In the wheel drive of a robot vacuum, one double gear links the first reduction to the output gear; 120,000 are needed a year. It turns on a fixed 2 mm steel pin between two thrust faces, 5 mm across, at heights 0 and 8.8 mm; round the upper one the housing is relieved to 9.5 mm, out to a radius of 6.6. It is driven by a 12-tooth nylon pinion of module 0.5, 16.5 mm away, at heights 3.2 to 8.6, and drives a 42-tooth nylon gear of module 0.7, 18.9 mm away, at 0.2 to 4.8. Both have 20° teeth, shifted by +0.3 and −0.3 modules. On the output axis a collar of 4.25 mm radius fills heights 4.8 to 6.4, and a boss of 4.7 mm radius begins at 8.3. The output carries 0.19 N·m in use and 0.9 at stall, in grease.

The centre distances settle the teeth. At 16.5 mm and module 0.5 the pair has 66 teeth, so this wheel has 54; at 18.9 mm and module 0.7 it has 54, so this pinion has 12. Their shifts mirror those of their mates.

I injection mould it in acetal, which runs well against nylon and on a steel pin.

- The pinion is 5.2 mm long, so it covers the 4.6 mm output gear to within 0.2 mm wherever it floats. The tooth force is 0.19/0.0147 = 13 N in use and 61 N at stall. The latter gives 61/(4.6 × 0.7 × 0.3) = 63 MPa, near acetal's limit, so a stall must be short.
- The wheel is 3.2 mm wide. Its tip passes the output boss by about 0.35 mm.
- The whole is 8.4 mm long, with 0.4 mm of end play, and its bore is 2.1 mm.
- The web is recessed to 2 mm, to cool more evenly. A small pad on it takes the gate, whose stub stands in the housing's relief and not on the thrust face.

The part in CadQuery (millimetres):

```python
"""Second cluster; z = 0 lies 2.4 mm below the lower thrust face, from which the brief's heights are measured."""

from math import acos, cos, pi, radians, sin, tan
import cadquery as cq

WHEEL_STAGES = [(0.5, 12, 40), (0.5, 12, 54), (0.7, 12, 42)]  # module, pinion, wheel: 52.5 to 1
GATE_PAD_R = 5
GATE_PAD_D = 2.2
SHIFT, BACKLASH = 0.3, 0.16  # in modules; pinions are shifted out, wheels in
ARM_FLOOR = 2


def teeth(module, count, shift, z0):
    """An involute gear of 20 degrees, with a tooth on +x if it is a pinion and a gap on -x if it is a wheel."""
    pitch, angle = module * count / 2, radians(20)
    base, tip, root = pitch * cos(angle), pitch + module * (1 + shift), pitch - module * (1.25 - shift)
    involute = lambda r: tan(acos(min(base / r, 1))) - acos(min(base / r, 1))
    half = lambda r: (pi / 2 + 2 * shift * tan(angle) - BACKLASH / 2) / count + involute(pitch) - involute(r)
    low = base if base > root + 0.05 else root
    mid = (low + tip) / 2
    at = lambda r, a: (r * cos(a), r * sin(a))
    start = 0 if shift > 0 else pi + pi / count
    outline = cq.Workplane("XY", origin=(0, 0, z0)).moveTo(*at(low, start - half(low)))
    for k in range(count):
        a = start + 2 * pi * k / count
        b = a + 2 * pi / count
        outline = (
            outline.threePointArc(at(mid, a - half(mid)), at(tip, a - half(tip)))
            .lineTo(*at(tip, a + half(tip)))
            .threePointArc(at(mid, a + half(mid)), at(low, a + half(low)))
        )
        if low > root:
            outline = outline.lineTo(*at(root, a + half(low)))
        outline = outline.lineTo(*at(root, b - half(low)))
        if low > root:
            outline = outline.lineTo(*at(low, b - half(low)))
    return outline.close()


def pinion(stage, z0, z1):
    return teeth(stage[0], stage[1], SHIFT, z0).extrude(z1 - z0)


def gear_wheel(stage, z0, z1):
    return teeth(stage[0], stage[2], -SHIFT, z0).extrude(z1 - z0)


CLUSTER_TOP = 11
LAYER = ARM_FLOOR + 0.6  # where the gears begin

bore = cq.Workplane("XY").circle(2.1 / 2).extrude(12)
recess = cq.Workplane("XY").workplane(offset=9.8).circle(22 / 2).circle(6 / 2).extrude(12 - 9.8)
gate_pad = (
    cq.Workplane("XY")
    .workplane(offset=9)
    .center(GATE_PAD_R, 0)
    .circle(GATE_PAD_D / 2)
    .extrude(CLUSTER_TOP - 9)
)

gear = (
    pinion(WHEEL_STAGES[2], LAYER, 7.8)
    .union(gear_wheel(WHEEL_STAGES[1], 7.8, CLUSTER_TOP))
    .cut(bore)
    .cut(recess)
    .union(gate_pad)
)

result = gear
```
